- The main frame of a hose-driven pool cleaner; it joins foot, turning valve cassette, float and weight.
- Datum: floor z = 0, foot's centre x = y = 0. The cassette's axis starts at (15, 0, 46) and rises 40 degrees toward +x; s runs along it.
- Cassette: up to 53.2 mm across, turns freely, enters from the top.
- Nut: thread 58 mm, 3 mm pitch, 5 degree flanks, three turns, s 162 to 178; pulls with 41 N. Its O-ring, at s 175.4, drags in a smooth 58.2 mm bore, so that the nut can't work loose.
- Inlet plate: skirt 66.8 mm across at s 22, ends at s 46; side buttons within x -3 to 31.5, z 46 to 62.5.
- Footpad: a rim with an opening from x -48.5 to 63 and y -53 to 53; groove in it at z 39.5 to 42.5, 4 mm deep at front and back.
- Float: 75 x 68 x 29 mm along x, y and z, centre (45, 0, 170), with a 2.8 mm slot round its middle.
- Weight: 42 mm wide plus a 2 mm boss at each end, centre (131, 0, 28), enters sideways, with two end covers.
- Sun and chlorine. The maker has no unscrewing moulds.
- 30,000 a year.

Sun decides the material: ASA. I make it one injection moulding, so that no joint between float, tube and weight can crack.

Two halves close from the sides. That direction suits a flat band, which runs round the float, over the tube, down to the weight and back up into two wings. Its edges are 2.3 mm thick and it thickens toward the middle plane for draft. A 2.6 mm web in that plane fills the float's slot with 0.1 mm to spare on each side.

The tube's wall is about 2.5 mm over most of its length. A long core leaves through the flange and a short one through the mouth. They meet in the band of the nut's thread, which is then milled, since no core can unscrew.

The bore widens at the flange to press the plate's buttons in as the plate enters; they spring out into two side windows. The weight's pocket is open at both ends, with a 0.9 mm ledge to seat each cover.

CAD program (CadQuery, mm):

```python
"""Body, built along the cassette's axis: the origin is the brief's (15, 0, 46), +z runs along s, and +x points forward and down.
TUBE moves it to the floor's datum, and FLOOR brings pieces drawn from the floor to the tube."""

import math
import cadquery as cq

DRAFT = math.tan(math.radians(1))
CORE_DRAFT = math.tan(math.radians(0.55))
TILT = 40
AXIS_AT = (15, 0, 46)
TUBE = cq.Location(AXIS_AT, (0, 90 - TILT, 0))
FLOOR = TUBE.inverse
BODY_TOP = 178
OPENING = [(63, 0), (61, 36), (21, 53), (-19, 50), (-48, 23), (-48.5, 0)]
FLANGE_Z0 = 39.5
FLANGE_Z1 = 42.5
LIP, FRONT_TAB_X, REAR_TAB_W = 4, 48, 32  # the tabs of the body's flange reach so far under the rim
NECK_R = 48
POST_Y = 60.5
SHANK = [(-85, 15, 37.2, 37.2, 0), (23, 15, 36.4, 36.4, 0)]
SHROUD = [(25, 15, 37.4, 37.5, 0.7), (48, 9, 36.3, 36.3, 0.2), (72, 3, 35.3, 35.3, 0), (98, 0, 34.5, 34.5, 0),
          (130, 0, 33.3, 33.3, 0), (156, 0, 32.3, 32.3, 0), (BODY_TOP, 0, 30.8, 30.8, 0)]
PEAK = [(30, 6, 35.6), (36, 10, 39.4), (42, 11, 39.2), (48, 11, 38), (54, 10, 36.8), (60, 9, 35.7), (66, 8, 34.9)]
PEAK_FOOT = 30
SQUARE_FLANK = math.tan(math.radians(5))
NUT_THREAD, NUT_PITCH, NUT_DEPTH, NUT_GRIP, NUT_TURNS = 58, 3, 1.4, 16, 3
NUT_FOOT = BODY_TOP - NUT_GRIP
NUT_RIDGE = NUT_FOOT + 1.2
THREAD_TOP = NUT_RIDGE + NUT_TURNS * NUT_PITCH
CORES_MEET = (NUT_FOOT + THREAD_TOP) / 2
GROOVE_START, GROOVE_TURNS = NUT_RIDGE - 2 * NUT_PITCH, NUT_TURNS + 3
MOUTH_BORE_R = NUT_THREAD / 2 + 0.1
BORE = [(35, -100), (33.8, 22), (32.8, 72), (30.7, 130), (29.4, NUT_FOOT - 3)]
LEAD_IN = [(FLANGE_Z0 - 0.5, 36.3, 33), (FLANGE_Z1 + 1, 33.6, 32)]
BAND_EDGE_R = 1.15
LOOP = [(101, 153, 9), (89, 160.5, 9), (74, 158, 7), (57, 153.3, 6.5), (40, 152.2, 6.5), (24, 154.2, 7), (11.5, 158.5, 7.5), (6, 163, 8),
        (4.8, 168.5, 8.5), (8, 174.5, 8), (16.5, 179.8, 7.5), (31, 184.8, 7), (50, 186.9, 7), (68, 185.3, 8), (84, 181.3, 12.5),
        (98, 175.8, 17.5), (110, 170, 22.5)]
COLLAR = [(119, 165.3, 27.5), (128, 160, 32.5), (139, 153.5, 35.5), (149, 146.5, 34.5), (158.5, 138.5, 29), (166.5, 129, 19.5), (172.5, 117, 12.5)]
STRUT = [(176.5, 101, 9.5), (177.5, 84, 9.5), (175, 64, 12.5), (170, 46, 19.5)]
POD = [(165, 33, 24.3), (159.2, 20, 25), (152, 11.5, 25), (143, 8.1, 25), (134, 7.7, 25), (122.7, 11.6, 25), (116.8, 21.7, 25),
       (114.2, 35, 25), (111.6, 48, 25.3), (107.5, 64, 26.5)]
KNEE = [(102, 75.5, 29), (95.5, 85.5, 32), (92, 94, 35), (94, 102.5, 37), (100, 110.5, 37.5), (112, 123.5, 36.5), (123, 135, 34), (134, 146, 29.5)]
WING = [(137, 147, 29.5, 24, 0.5), (121, 136.5, 34.5, 28, 1.5), (101, 123.5, 38.5, 30, 3), (74, 106, 42.5, 29.5, 4.5), (48, 90, 46, 28, 5.5),
        (36, 82.5, 47.5, 27, 6), (30.5, 76.5, 48, 28, 6), (31.5, 70.5, 48, 30.5, 4.5), (38, 68.5, 47, 32.5, 2), (55, 71.5, 43.5, 31.5, 1),
        (76, 75.5, 37.5, 26, 1), (99.7, 79, 28.3, 14, 0.2)]
POD_ROOF = [(107.4, 64.3, 24.6), (122, 58, 24.4), (137, 50, 24.2), (150, 41.5, 23.8), (164.8, 32.6, 23.4)]
POD_RIBS = [[(118, 59.8, 23), (120.5, 48, 23)], [(133, 52.2, 23), (135.5, 42.8, 23)]]
LOOP_END = [(84.5, 160.7, 7.2), (85.5, 170.5, 9), (83.5, 181.4, 10.5)]
SPINE = [(85.5, 181.2, 4.5), (91, 180.3, 5), (99, 176.9, 5.5), (110, 171.6, 6), (121, 165.6, 6)]
GUSSET = [(89, 160.4, 7.6), (99, 175.4, 13)]
WEB_T = 2.6
BRACE_LOW = [(116, 90.5), (132, 74), (149, 57.5), (158, 46), (162, 34.2)]
BRACE_HIGH = [(174, 82), (167, 69.5), (156.5, 67), (148, 72.5), (143, 83), (140, 98), (139.5, 110)]
CHAMBER = [(114, 48, 2.2), (121.5, 10.2, 15), (148, 10.2, 5.5), (143, 38.5, 6)]
CHAMBER_WALL = [(111.1, 51, 0), (119.6, 7.9, 17), (143, 8.1, 0), (150.6, 10.8, 0), (145, 40.3, 8)]
CHAMBER_HALF = 24
CAP_SEAT = 21
CAP_LEDGE = 0.9
BUTTON = [(-3, 46, 1.2), (27, 46, 6), (31.5, 62.5, 6.5), (11, 59, 22)]
BUTTON_PLAY = 0.4
EGG = [(7.7, 167.5), (12.7, 161), (24.5, 156.9), (40, 154.9), (57, 156), (73, 160.5), (80.5, 164.5), (82.4, 171), (78.5, 178.8), (67.5, 182.6),
       (50, 184.2), (31.3, 182.1), (16, 176.5)]
EGG_SHOULDER = 1.4


def profile(points):
    """A closed outline through (radius, z) points, to be revolved about Z."""
    return cq.Workplane("XZ").polyline(points).close()


def helical(section, pitch, z, turns):
    """A section of (radius, height) points carried round a right-hand helix that begins at height z on the -y side."""
    helix = cq.Wire.makeHelix(pitch, pitch * turns, section[0][0])
    turn = profile(section).sweep(helix, isFrenet=True, transition="transformed")
    return turn.rotate((0, 0, 0), (0, 0, 1), -90).translate((0, 0, z))


def square_section(crest_r, root_r):
    """The section of the body's groove."""
    crest, root = (NUT_PITCH / 4 + (NUT_THREAD / 2 - r) * SQUARE_FLANK for r in (crest_r, root_r))
    return [(crest_r, -crest), (crest_r, crest), (root_r, root), (root_r, -root)]


def outline(corners, inset=0.0):
    """A closed wire in XY through anticlockwise (x, y, radius) corners, moved in by inset."""
    points = [cq.Vector(*c[:2]) for c in corners]
    arcs = []
    for k, corner in enumerate(corners):
        a = (points[k] - points[k - 1]).normalized()
        b = (points[(k + 1) % len(points)] - points[k]).normalized()
        turn = math.atan2(a.cross(b).z, a.dot(b))
        inward = cq.Vector(-a.y - b.y, a.x + b.x).normalized()
        at = points[k] + inward * (inset / math.cos(turn / 2))
        radius = max(corner[2] - math.copysign(1, turn) * inset, 0.3) if corner[2] else 0
        reach, rise = radius * abs(math.tan(turn / 2)), math.copysign(radius, turn) * (1 / math.cos(turn / 2) - 1)
        arcs.append((at - a * reach, at + inward * rise, at + b * reach))
    edges = []
    for corner, arc, following in zip(corners, arcs, arcs[1:] + arcs[:1]):
        edges += [cq.Edge.makeThreePointArc(*arc)] if corner[2] else []
        edges.append(cq.Edge.makeLine(arc[2], following[0]))
    return cq.Wire.assembleEdges(edges)


def across(corners, rows):
    """A side-view outline carried across the robot through (y, inset) rows."""
    return cq.Solid.makeLoft([outline(corners, inset).moved(cq.Location((0, y, 0), (90, 0, 0))) for y, inset in rows], True)


def foot_outline(grow, radius=0):
    """The rim's opening, grown outward."""
    half = [(x, y, radius if y else 0) for x, y in OPENING]
    return outline(half + [(x, -y, r) for x, y, r in half[-2:0:-1]], -grow)


def body_flange():
    """The body's flange: the rim's opening, and two tabs under its lip. The front one, which the hose lifts, runs round both corners."""
    end_x = FRONT_TAB_X + POST_Y * DRAFT
    thick = FLANGE_Z1 - FLANGE_Z0
    opening = cq.Workplane("XY").add(foot_outline(0, 2)).toPending().extrude(thick)
    lip = cq.Workplane("XY").add(foot_outline(LIP, 2)).toPending().extrude(thick)
    rear_tab = cq.Workplane("XY").center(*OPENING[-1]).rect(4 * LIP, REAR_TAB_W).extrude(thick)
    side_z = FLANGE_Z1 - NECK_R * 2 * CORE_DRAFT
    drafted = (
        cq.Workplane("YZ", origin=(-NECK_R * 2, 0, 0))
        .polyline([(-NECK_R * 2, 0), (NECK_R * 2, 0), (NECK_R * 2, side_z), (0, FLANGE_Z1), (-NECK_R * 2, side_z)])
        .close()
        .extrude(NECK_R * 4)
    )
    return (
        cq.Workplane("XY")
        .polyline([(FRONT_TAB_X, 0), (end_x, -POST_Y), (2 * NECK_R, -POST_Y), (2 * NECK_R, POST_Y), (end_x, POST_Y)])
        .close()
        .extrude(thick)
        .union(rear_tab)
        .intersect(lip)
        .union(opening)
        .translate((0, 0, FLANGE_Z0))
        .intersect(drafted)
    )


def level(z):
    """The plane at a height over the floor, seen from the tube."""
    return cq.Plane(FLOOR * cq.Location((0, 0, z)))


def level_station(z):
    """The station at which the tube's axis reaches a height over the floor."""
    return (z - AXIS_AT[2]) / math.sin(math.radians(TILT))


def from_floor(*shapes):
    """Pieces drawn from the floor, brought to the tube."""
    return cq.Workplane("XY").newObject([shape.moved(FLOOR) for shape in shapes])


def strip(rows, section, pace=1.0):
    """A solid along a side-view curve. section gives a row's outline as runs of (y, out) points; each run is lofted into one face."""
    points = [cq.Vector(x, 0, z) for x, z, *_ in rows]
    chords = [b - a for a, b in zip(points, points[1:])]
    knots = [0.0]
    for chord in chords:
        knots.append(knots[-1] + chord.Length ** pace)
    pulls = [chord * (1 / chord.Length ** 2) for chord in chords]
    ways = [a + b for a, b in zip(pulls[:1] + pulls, pulls + pulls[-1:])]
    planes = [cq.Plane(at, cq.Vector(0, 1, 0), way) for at, way in zip(points, ways)]
    faces = []
    for run in zip(*(section(*row[2:]) for row in rows)):
        rails = [cq.Edge.makeSpline([plane.toWorldCoords(p) for plane, p in zip(planes, rail)], parameters=knots) for rail in zip(*run)]
        skin = cq.Solid.makeLoft([cq.Wire.assembleEdges([rail]) for rail in rails])
        faces.append(skin.Faces()[0])
    ends = []
    for plane in (planes[0], planes[-1]):
        off = lambda edge: sum(abs(plane.toLocalCoords(edge.positionAt(u)).z) for u in (0, 0.5, 1))
        ends.append(cq.Face.makeFromWires(cq.Wire.assembleEdges([min(face.Edges(), key=off) for face in faces])))
    return cq.Solid.makeSolid(cq.Shell.makeShell(faces + ends))


def round_edge(half):
    """The run of points round a strip's edge, half from the middle plane."""
    r = BAND_EDGE_R
    return [(half - r + r * math.sin(math.radians(a)), r * math.cos(math.radians(a))) for a in (5, 47.5, 90, 132.5, 175)]


def band_section(half):
    """A flat section with round edges, which thins toward both of them for draft."""
    edge, middle = round_edge(half), BAND_EDGE_R + (half - BAND_EDGE_R) * DRAFT
    runs = [[(0, middle), edge[0]], edge, [edge[-1], (0, -middle)]]
    return runs + [[(-y, -out) for y, out in run] for run in runs]


def wing_section(half, root, sweep):
    """A wall that stands out from the tube; its outer face sweeps into it."""
    edge, base = round_edge(half), BAND_EDGE_R + (half - root) * DRAFT * 1.5
    outer = [(root + (edge[-1][0] - root) * k, -BAND_EDGE_R - (base - BAND_EDGE_R) * (1 - k) - sweep * (1 - k) ** 3) for k in (0.67, 0.33, 0)]
    return [edge, [edge[-1], *outer], [outer[-1], (root, base)], [(root, base), edge[0]]]


def band(rows):
    return strip(rows, band_section)


def web(*curves):
    """A plate in the middle plane, bounded by side-view curves that straight lines join."""
    curves = [[p[:2] for p in curve] for curve in curves]
    plate = cq.Workplane("XZ", origin=(0, WEB_T / 2, 0)).moveTo(*curves[-1][-1])
    for curve in curves:
        plate = plate.lineTo(*curve[0])
        if len(curve) > 1:
            plate = plate.spline(curve[1:], includeCurrent=True)
    return plate.close().extrude(WEB_T)


def egg_section(inset=0.0):
    """The float's outline, moved in by inset."""
    points = [cq.Vector(*p) for p in EGG]
    knots = [0.0]
    for a, b in zip(points, points[1:] + points[:1]):
        knots.append(knots[-1] + (b - a).Length)
    rim = cq.Edge.makeSpline(points, periodic=True, parameters=knots)
    moved = [p + cq.Vector(0, 0, inset).cross(rim.tangentAt(u, mode="parameter")) for p, u in zip(points, knots)]
    return cq.Workplane("XZ").spline(moved, periodic=True, parameters=knots, makeWire=True)


def tube_section(s, slant, across_r, up_r, shift):
    a = math.radians(slant)
    normal, x_dir = cq.Vector(math.sin(a), 0, math.cos(a)), cq.Vector(math.cos(a), 0, -math.sin(a))
    return cq.Wire.assembleEdges([cq.Edge.makeEllipse(up_r / math.cos(a), across_r, cq.Vector(-shift, 0, s), normal, x_dir, 20, 380)])


def peak_section(s, half, high):
    at = cq.Vector(-PEAK_FOOT, 0, s)
    return cq.Wire.assembleEdges([cq.Edge.makeEllipse(half, high - PEAK_FOOT, at, cq.Vector(0, 0, 1), cq.Vector(0, 1, 0), 270, 630)])


def body_tube():
    """The solid tube of the body, standing on its flange."""
    return (
        cq.Workplane(obj=cq.Solid.makeLoft([tube_section(*row) for row in SHANK + SHROUD[:1]], True))
        .union(cq.Solid.makeLoft([tube_section(*row) for row in SHROUD]))
        .union(cq.Solid.makeLoft([peak_section(*row) for row in PEAK]))
        .cut(cq.Workplane(level(FLANGE_Z0)).rect(500, 500).extrude(-200))
    )


def body_bore():
    """The room in the body as moulded, from under its flange to over its mouth. A cone leads the cassette into the thread's band."""
    minor_r = NUT_THREAD / 2 - NUT_DEPTH
    bore = profile([(0, BORE[0][1]), *BORE, (minor_r + 0.05, NUT_FOOT), (minor_r, CORES_MEET), (minor_r + 0.05, THREAD_TOP - 0.6),
                    (MOUTH_BORE_R - 0.02, THREAD_TOP + 0.6), (MOUTH_BORE_R + 0.02, BODY_TOP - 0.8), (MOUTH_BORE_R + 0.4, BODY_TOP),
                    (MOUTH_BORE_R + 1.1, BODY_TOP + 60), (0, BODY_TOP + 60)]).revolve(360, (0, 0, 0), (0, 1, 0))
    return bore.union(cq.Solid.makeLoft([tube_section(level_station(z), TILT - 90, *radii, 0) for z, *radii in LEAD_IN], True))


def body_outside():
    """The body before its bore is cored out."""
    wing, reach = strip(WING, wing_section, 0.5), CHAMBER_HALF + 4

    pod = cq.Workplane(obj=band(POD_ROOF))
    for rows in POD_RIBS:
        pod = pod.union(band(rows))
    pod = (
        pod.union(across(CHAMBER_WALL, [(-CHAMBER_HALF, CHAMBER_HALF * DRAFT), (0, 0), (CHAMBER_HALF, CHAMBER_HALF * DRAFT)]))
        .union(web(STRUT + POD, POD_ROOF[1:-1], BRACE_LOW[::-1], BRACE_HIGH[::-1]))
        .cut(across(CHAMBER, [(y, CAP_LEDGE - abs(y) * DRAFT) for y in (-reach, 0, reach)]))
    )
    # Each cap is welded on the ledge of a rebate.
    for side in (1, -1):
        pod = pod.cut(across(CHAMBER, [(side * y, -y * DRAFT) for y in (CAP_SEAT, reach)]))

    cradle = (
        web(LOOP, [(LOOP[-1][0] + 4, LOOP[-1][1] - 6)])
        .union(band(LOOP_END))
        .union(band(GUSSET))
        .cut(egg_section(EGG_SHOULDER - 0.15).extrude(WEB_T, both=True))
    )

    body = body_tube().union(from_floor(body_flange().val()))
    for side in (1, -1):
        body = body.cut(from_floor(across(BUTTON, [(side * 25, -BUTTON_PLAY), (side * 45, -BUTTON_PLAY - 20 * DRAFT)])))
    body = body.union(from_floor(wing, wing.mirror("XZ")))
    # One band runs round the float, over the tube, down the strut, round the weight and up into the wings.
    body = body.union(from_floor(band(LOOP + COLLAR + STRUT + POD + KNEE)))
    body = body.union(from_floor(pod.val(), cradle.val()))
    return body.union(from_floor(band(SPINE)))


groove = square_section(NUT_THREAD / 2, NUT_THREAD / 2 - NUT_DEPTH - 0.3)
grooves = cq.Workplane("XY").newObject(
    [helical(groove, NUT_PITCH, GROOVE_START + k * NUT_PITCH, 1).val() for k in range(GROOVE_TURNS)]
)

result = body_outside().cut(body_bore()).cut(grooves)
```
